- Keeps fingers away from gears above and below a rising plate, while a turning deck stands raised over it. Two of these close the ring round the plate.
- Rising plate: 410 x 330 mm, 12 mm thick, corners of R30, steel. Its underside is the datum.
- Deck: its underside is 51.5 mm above the datum. It turns, and the rim of a plug hangs 1.5 mm below it.
- Fixed cover round the plate: opening of 424 x 344 mm with R37 corners. When the plate is fully up, the cover's top lies 26.5 mm below the datum. The plate sinks 50 mm through this opening.
- No load but a hand's push.
- It comes off for service without removing the plate.
- 400 a year.

Two gaps have to close: one up to the deck and one down to the cover. The skirt therefore runs from 30 mm below the datum to 47.5 mm above it. At full height it still reaches 3.5 mm below the cover's top. Above, it leaves 4 mm to the deck, or 2.5 mm under the plug's rim, so nothing rubs.

The sheet is 1.5 mm DC01. It lies against the plate's edge and leaves 5.5 mm to the cover's opening, enough for low screw heads. It is laser-cut flat, and two corners are rolled to the plate's R30.

Splitting the ring across the middle gives two equal halves with a 1 mm seam, and each comes away sideways once the cover is off. Four M4 screws hold each half to the plate's edge, two on the end and one on each side. Powder coating finishes it.

CAD program (CadQuery, mm):

```python
"""Turntable guard. Half of the skirt that keeps fingers from the gears while the deck is up."""

import cadquery as cq

SEAM_GAP = 1
DECK_TOP = 355
CARRIAGE_L, CARRIAGE_W, CARRIAGE_T, CARRIAGE_R, SPOT_FACE = 410, 330, 12, 30, 0.5
DECK_T, DECK_PAD_T = 10, 3
DECK_Z = DECK_TOP - DECK_PAD_T - DECK_T
SLEW_H = 40
CARRIAGE_TOP = DECK_Z - SLEW_H  # its upper seats
CARRIAGE_Z = CARRIAGE_TOP + SPOT_FACE - CARRIAGE_T
GUARD_T, GUARD_BELOW, GUARD_GAP, GUARD_SCREW_X, GUARD_SCREW_Y = 1.5, 30, 4, 60, 100
CLEAR = {3: 3.4, 4: 4.5, 5: 5.5, 6: 6.6, 8: 9, 10: 11}
SIDES = (1, -1)  # left, right

height = GUARD_BELOW + DECK_Z - CARRIAGE_Z - GUARD_GAP
base = cq.Workplane("XY", origin=(0, 0, -GUARD_BELOW))

inside = base.rect(CARRIAGE_L, CARRIAGE_W).extrude(height).edges("|Z").fillet(CARRIAGE_R)
half = base.box(CARRIAGE_L, 2 * CARRIAGE_W, height, centered=(False, True, False)).translate((SEAM_GAP / 2, 0, 0))

# on the carriage's edge
end_holes = (
    cq.Workplane("YZ", origin=(0, 0, CARRIAGE_T / 2))
    .pushPoints([(side * GUARD_SCREW_Y, 0) for side in SIDES])
    .circle(CLEAR[4] / 2)
    .extrude(CARRIAGE_L)
)
side_holes = (
    cq.Workplane("XZ", origin=(GUARD_SCREW_X, 0, CARRIAGE_T / 2))
    .circle(CLEAR[4] / 2)
    .extrude(CARRIAGE_W, both=True)
)

guard = (
    base.rect(CARRIAGE_L + 2 * GUARD_T, CARRIAGE_W + 2 * GUARD_T)
    .extrude(height)
    .edges("|Z")
    .fillet(CARRIAGE_R + GUARD_T)
    .cut(inside)
    .intersect(half)
    .cut(end_holes)
    .cut(side_holes)
)

result = guard
```
